Needed: an amber light strip that wraps round the upper edge of a small drone's nose, over an opening in the shell. 50,000 a year.

All sizes in mm from the ground under the aircraft's middle; nose toward -y, z up; symmetrical about x = 0.

- Seat: a plane through y -84.5, z 46.6 and y -62, z 57.4. The strip is glued there, to the cut edge of the 1.4 thick skin and to three ribs across the opening.
- Inner wall of the rebate, half of it, as (x, y): 0, -81; 5.9, -80.6; 11.3, -79.1; 15.7, -75.6; 18.1, -69.8; 18.9, -62. It ends at y -62.
- Outer skin at z 41.5: 0, -85.3; 7, -84.8; 13.6, -83.1; 19.7, -79.2; 23.4, -72.3; 25.1, -62; it leans in by about 3 up to z 63.5.
- Deck behind it, on the middle: z 51.7 at y -81, 54.7 at y -72, 58 at y -62; about 2 higher at x ±21.
- It meets nose-first knocks and must not splinter.

Light and knocks together point to polycarbonate, tinted amber in the melt so that a scratch doesn't show a paler core. At 50,000 a year it is moulded.

The strip is a U with a flat underside. That face is the mould's parting plane as well as the seat, so the whole visible surface comes from one polished cavity. The flash line is hidden along the inner side; along the outer side it stands 0.3 mm off the skin, in view from below, so flash there must be trimmed. The face slopes by 26°, and a mould that opened square to it would catch on the inner side and the ends. So the cavity lifts off upright, tipped 1° toward the tail, as the ends have no draft of their own. The inner side keeps 0.08 mm from the rebate's wall, and each end stops 0.15 mm short of the rebate's.

I let it stand proud: 0.6 mm above the deck and 0.3 mm outside the skin. Flush edges between two mouldings always show an error, while a small step looks meant. From the deck's edge the section curves over a brow down to the skin.

It is solid, about 4 by 4 mm at the middle of the nose. That is thick for a moulding, so it needs a long hold under pressure, and sink marks are to be checked on the first shots.

The model, in FreeCAD:

```python
"""Nose lens. A U that follows the nose's upper edge."""

import math

import FreeCAD as App
import Part
from FreeCAD import Vector

SEAM_Z = 41.5
SHOULDER_Z = 63.5
FUSELAGE = [
    (0, -85.3, 0, -82.6, 0, -36, 8), (7, -84.8, 6.4, -82.1, 1.8, -35.8, 8), (13.6, -83.1, 12.2, -80.5, 3.6, -35, 6.5),
    (19.7, -79.2, 17.6, -77, 5.2, -33.6, 4.6), (23.4, -72.3, 20.6, -71, 6.6, -31.4, 3.4), (25.1, -62, 21.9, -61.5, 7.6, -28, 2.9),
    (26.3, -48, 22.2, -48, 8.4, -23, 2.7), (27.8, -29, 22.2, -29, 8.9, -14, 2.55), (28.6, -8, 21.8, -8, 9, -3, 2.45),
    (28.4, 12, 21.4, 12, 9, 8, 2.5), (26.9, 30, 20.6, 29, 8.6, 18, 2.9), (24.9, 43, 19.2, 41.5, 7.8, 25, 3.4),
    (22.4, 52, 16.7, 49.5, 6.6, 29, 3.3), (17.8, 58.3, 12.7, 54.5, 4.9, 31.5, 3), (10, 62.1, 7, 57.5, 2.6, 33, 2.8), (0, 63.3, 0, 58.5, 0, 33.5, 2.7)]
DECK = [(-90, 48.6, 0.8), (-81, 51.7, 1.6), (-72, 54.7, 2.5), (-62, 58, 2.1), (-52, 60.6, 1.2), (-38, 62.9, 0.2), (-22, 64.2, -0.5),
        (0, 64.6, -1), (20, 64.1, -1.2), (38, 62.1, -1.4), (53, 58.2, -1.5), (68, 52, -1.5)]
DECK_HALF = 21
LENS_EDGE = [(0, -81), (5.9, -80.6), (11.3, -79.1), (15.7, -75.6), (18.1, -69.8), (18.9, -62)]   # half of the inner edge of the nose lens
LENS_FLOOR, LENS_PROUD = ((-84.5, 46.6), (-62, 57.4)), 0.6       # y, z of two points of its seat
PLAY = 0.15                     # between mouldings


def between(rows, s):
    """The row at s, counted in rows, on a smooth curve through all of them."""
    k = max(min(int(s), len(rows) - 2), 0)
    t, b, c = s - k, rows[k], rows[k + 1]
    a = rows[k - 1] if k else [2 * p - q for p, q in zip(b, c)]
    d = rows[k + 2] if k + 2 < len(rows) else [2 * q - p for p, q in zip(b, c)]
    return [q + t * ((r - p) + t * ((2 * p - 5 * q + 4 * r - u) + t * (3 * (q - r) + u - p))) / 2 for p, q, r, u in zip(a, b, c, d)]


def faired(rows, steps):
    """The rows with steps - 1 more between each two."""
    return [between(rows, k / steps) for k in range((len(rows) - 1) * steps + 1)]


def row_at(rows, first):
    """The row whose first value is the one given; the end rows hold beyond the ends."""
    fine = faired(rows, 20)
    k = min(max(sum(r[0] <= first for r in fine), 1), len(fine) - 1)
    t = min(max((first - fine[k - 1][0]) / (fine[k][0] - fine[k - 1][0]), 0), 1)
    return [p + (q - p) * t for p, q in zip(fine[k - 1], fine[k])]


def curve(points):
    if len(points) == 2:
        return Part.LineSegment(*points).toShape()
    spline = Part.BSplineCurve()
    spline.interpolate(Points=points, Parameters=[float(k) for k in range(len(points))])
    return spline.toShape()


def section(points, corners):
    """A closed outline through the points: curves from corner to corner."""
    ring = [*points, *points]
    return Part.Wire([curve(ring[a:b + 1]) for a, b in zip(corners, [*corners[1:], corners[0] + len(points)])])


def lofted(grid, corners):
    # solid, not ruled, not closed, degree up to 8
    return Part.makeLoft([section(row, corners) for row in grid], True, False, False, 8)


def bezier(a, b, c, d, steps):
    return [a * (1 - t) ** 3 + b * (3 * t * (1 - t) ** 2) + c * (3 * t * t * (1 - t)) + d * t**3 for t in (k / steps for k in range(steps + 1))]


def flank(row, z):
    """A point of the fuselage's side above the seam."""
    t = (z - SEAM_Z) / (SHOULDER_Z - SEAM_Z)
    return Vector(row[0] + (row[2] - row[0]) * t, row[1] + (row[3] - row[1]) * t, z)


def deck_z(x, y):
    _, middle, rise = row_at(DECK, y)
    return middle + rise * (x / DECK_HALF) ** 2


def lens_floor(y):
    (y0, z0), (y1, z1) = LENS_FLOOR
    return z0 + (z1 - z0) * (y - y0) / (y1 - y0)


grid = []
for k in range(-15, 16):
    s = abs(k) / 3
    row, (x, y) = between(FUSELAGE, s), between(LENS_EDGE, s)
    outer = flank(row, lens_floor(flank(row, lens_floor(y - 2)).y))
    if abs(k) == 15:
        y = outer.y = LENS_EDGE[-1][1] - PLAY
    out = Vector(outer.x - x, outer.y - y, 0)
    out.normalize()
    inner, outer = Vector(x, y, 0) + out * 0.08, outer + out * 0.3
    inner.z, outer.z = lens_floor(inner.y), lens_floor(outer.y)
    top = Vector(inner.x, inner.y, deck_z(x, y) + LENS_PROUD) + out * 0.12
    brow = Vector(outer.x, outer.y, top.z - 0.2) - out * 0.4
    points = [inner, *bezier(top, top + (brow - top) * 0.8, outer + (brow - outer) * 0.85, outer, 5)]
    grid.append([Vector(math.copysign(1, k) * p.x, p.y, p.z) for p in points])

result = lofted(grid, [0, 1, 6])
Part.show(result)
```
